We need the front bayonet of a lens adapter: the ring that a C/Y lens seats on and locks into. Sizes in mm from the lens seat, angles anticlockwise seen from the lens.

The lens fits a 48 throat (H8) and has three lugs, 47.4 across, front faces 2.6 behind the seat. They enter within −28.5 to 27°, 81.5 to 131.5° and 211 to 257°, then turn 70° clockwise to a positive stop. For entry, the lens's index mark lines up at 280.5°.

Behind the flange lies a 0.4 spring ring: its band starts at radius 25.2, and its leaves press behind your lugs at radius 22.8 to 24.4, around 50, 170 and 290°. The barrel offers a recess of 59.47 to 59.50, a 50 bore behind the spring ring, three M1.6 threads at radius 27.7 from 6.5°, and a 2.5 pin at radius 27.3, 298.5°, standing 0.9 proud. Screw heads are 2.4 × 0.5 and must stay below the seat.

It sees a 3 N·m twist into the stop, frequent lens changes and sweaty hands. Quantity: 1,500 yearly.

A sliding seat and sweat call for a hard, corrosion-resistant skin on a metal that cuts cleanly: brass C360, chrome plated. Both faces and both registers are turned in one chucking, so the throat runs true to the outside. The throat is cut at 48.04 and plates to 48.02.

Thickness follows from the lens: 2.6 less the 0.4 spring leaves 2.2, and I take 2.1 so that a flattened leaf never holds the lens off its seat. The lugs are 1.3 thick, with tips on a 45.3 circle. Their gaps are milled to 47.9, most ends keeping the cutter's 2 mm radius.

The stop is a block on the back from 133 to 141°, where the lug that entered at 211° arrives. It stands 1.8 high, so 1.3 of it faces the lug, and it ends at radius 24.6, inside the spring's band and 0.4 clear of the barrel's bore.

Counterbores 0.8 deep sink the screw heads 0.3. A 2.8 blind hole over the pin allows one position only.

CAD program (CadQuery, mm):

```python
"""Lens flange. z = 0 is its back, which the lens lugs run behind."""

from math import cos, radians, sin
import cadquery as cq

CHROME = 0.01
FIT_BAND = 0.04  # IT8; a fit's coat brings it to the middle of this band
CY_THROAT = 48
LUG_TIP_D = 45.3
THROAT_D = CY_THROAT + FIT_BAND / 2 + 2 * CHROME  # H8 once plated
GAP_D, RUN_OUT_R, RAMP_ANGLE = 47.9, 2, 30
GAPS = [(-28.5, 27), (81.5, 131.5), (211, 257)]  # from centre to centre of the run-outs
LUG_T, GAP_DEPTH, LOCK_TURN = 1.3, 1.5, 70
FLANGE_D, EDGE, THROAT_EDGE = 59.4, 0.3, 0.4
DOT_AT, DOT_R, DOT_D = 280.5, 28, 2.1
STOP_SPAN, STOP_IN = (133, GAPS[2][0] - LOCK_TURN), 23.1
FLANGE_T, STOP_OUT, STOP_H = 2.1, 24.6, 1.8
SCREWS, SCREW_AT, SCREW_R, CBORE_D, SINK_D = 3, 6.5, 27.7, 2.6, 3.1
CLEAR_D = 1.8
CBORE_DEPTH = 0.8
TOOTH_AT = 265.5
PIVOT_AT, PIVOT_R = TOOTH_AT + 33, 27.3  # the barrel's pin, placed from the tooth that latches the lens
KEY_D = 2.8
KEY_DEPTH = 1.3


def polar(r, angle):
    return r * cos(radians(angle)), r * sin(radians(angle))


def sector(inner, outer, start, end):
    middle = (start + end) / 2
    return (
        cq.Workplane("XY")
        .moveTo(*polar(inner, start))
        .lineTo(*polar(outer, start))
        .threePointArc(polar(outer, middle), polar(outer, end))
        .lineTo(*polar(inner, end))
        .threePointArc(polar(inner, middle), polar(inner, start))
        .close()
    )


def arc_slot(inner, outer, start, end):
    return (
        cq.Workplane("XY", origin=(0, 0, LUG_T))
        .moveTo(*polar(outer, start))
        .threePointArc(polar(outer, (start + end) / 2), polar(outer, end))
        .tangentArcPoint(polar(inner, end), relative=False)
        .threePointArc(polar(inner, (start + end) / 2), polar(inner, start))
        .tangentArcPoint(polar(outer, start), relative=False)
        .close()
    )


flange = (
    cq.Workplane("XZ")
    .polyline([
        (LUG_TIP_D / 2, 0), (FLANGE_D / 2, 0), (FLANGE_D / 2, FLANGE_T), (THROAT_D / 2, FLANGE_T),
        (THROAT_D / 2, LUG_T), (LUG_TIP_D / 2, LUG_T),
    ])
    .close()
    .revolve(360, (0, 0, 0), (0, 1, 0))
)
flange = flange.edges(cq.selectors.RadiusNthSelector(-1)).chamfer(EDGE)
flange = flange.edges(cq.selectors.RadiusNthSelector(0)).edges(">Z").chamfer(EDGE)
flange = flange.faces(">Z").edges(cq.selectors.RadiusNthSelector(0)).chamfer(THROAT_EDGE)

# rotation stop
flange = flange.union(sector(STOP_IN, STOP_OUT, *STOP_SPAN).extrude(-STOP_H))

# gaps for the lens lugs; the first begins with a ramp
for gap in GAPS:
    flange = flange.cut(arc_slot(GAP_D / 2 - 2 * RUN_OUT_R, GAP_D / 2, *gap).extrude(-GAP_DEPTH))
ramp = (
    cq.Workplane("XY", origin=(*polar(GAP_D / 2 - RUN_OUT_R, GAPS[0][0]), LUG_T))
    .transformed(rotate=(0, 0, GAPS[0][0] - 90 - RAMP_ANGLE))
    .center(RUN_OUT_R, 0)
    .rect(2 * RUN_OUT_R, 2 * RUN_OUT_R)
    .extrude(-GAP_DEPTH)
)
flange = flange.cut(ramp)

flange = (
    flange.copyWorkplane(cq.Workplane("XY", origin=(0, 0, FLANGE_T)))
    .polarArray(SCREW_R, SCREW_AT, 360, SCREWS)
    .cboreHole(CLEAR_D, CBORE_D, CBORE_DEPTH)
    .polarArray(SCREW_R, SCREW_AT, 360, SCREWS)
    .cskHole(CLEAR_D, SINK_D, 90)
)

# index dimple
dimple = cq.Solid.makeCone(
    DOT_D / 2, 0, DOT_D / 2, cq.Vector(*polar(DOT_R, DOT_AT), FLANGE_T), cq.Vector(0, 0, -1)
)
flange = flange.cut(cq.Workplane(obj=dimple))

# takes the pivot pin's end, so it fits one way only
key = cq.Workplane("XY").moveTo(*polar(PIVOT_R, PIVOT_AT)).circle(KEY_D / 2).extrude(KEY_DEPTH)
flange = flange.cut(key)

result = flange
```
